Two plug-in cutting tools each need one of these bushes as the lower guide of a hardened shaft, 5.96 mm in diameter, which makes 600 a year. The seat is a 12 mm bore that opens downward into a space 16.5 mm wide, and in one tool an oiled felt 6 mm high sits in the same bore with its middle 17 mm above the mouth. There the shaft makes 300 strokes a second of 1 mm under a side load of 60 N; in the other tool it moves slowly, and an 11 mm clip on it must land on the bush after 3 mm.

Speed and side load settle the material. The shaft slides at 2 x 1 mm x 300 = 0.6 m/s on average. A bore 16 mm long spreads 60 N to 60 / (6 x 16) = 0.63 MPa, so the product is about 0.4 MPa m/s. That is modest for oiled phosphor bronze on a hardened shaft.

Bore and seat are turned in one chucking to keep them concentric. The 6 mm bore leaves 0.04 mm for the shaft, before the press closes it a little. The body is 0.04 mm over the 12 mm seat and pressed in, with a 0.5 mm chamfer to start it. It reaches 14 mm up, just to the felt.

A 16 mm flange, 2 mm thick, sets the depth of the press and gives the clip a flat face to land on. It clears the 16.5 mm space by 0.25 mm all round.

The model, in build123d:

```python
"""Guide bush, drawn upside down: the origin is in the mouth of its seat, and Z points down in service."""

from build123d import *

LEAD_IN = 0.5
PRESS = 0.04
SHAFT_D = 6
BUSH_D = 12
BUSH_L = 14
BUSH_FLANGE_D = 16
BUSH_FLANGE_T = 2


def corners(sketch, *points):
    return [sketch.vertices().sort_by_distance((*p, 0))[0] for p in points]


def half_section(*rows):
    """Half of a turned piece: (diameter, z) at each corner; a third number is its chamfer, or if negative its radius."""
    with BuildSketch(Plane.XZ) as section:
        Polygon(*[(d / 2, z) for d, z, *_ in rows], align=None)
        for d, z, *edge in rows:
            if edge and edge[0] > 0:
                chamfer(corners(section, (d / 2, z)), edge[0])
            elif edge:
                fillet(corners(section, (d / 2, z)), -edge[0])
    return section.sketch


def bush_section(head, *lower_end):
    return half_section((SHAFT_D, -BUSH_L, 0.3), *lower_end, (BUSH_D + PRESS, 0), (BUSH_FLANGE_D, 0),
                        (BUSH_FLANGE_D, head, 0.3), (SHAFT_D, head, 0.3))


with BuildPart() as bush:
    revolve(bush_section(BUSH_FLANGE_T, (BUSH_D + PRESS, -BUSH_L, LEAD_IN)), Axis.Z)

result = bush.part
```
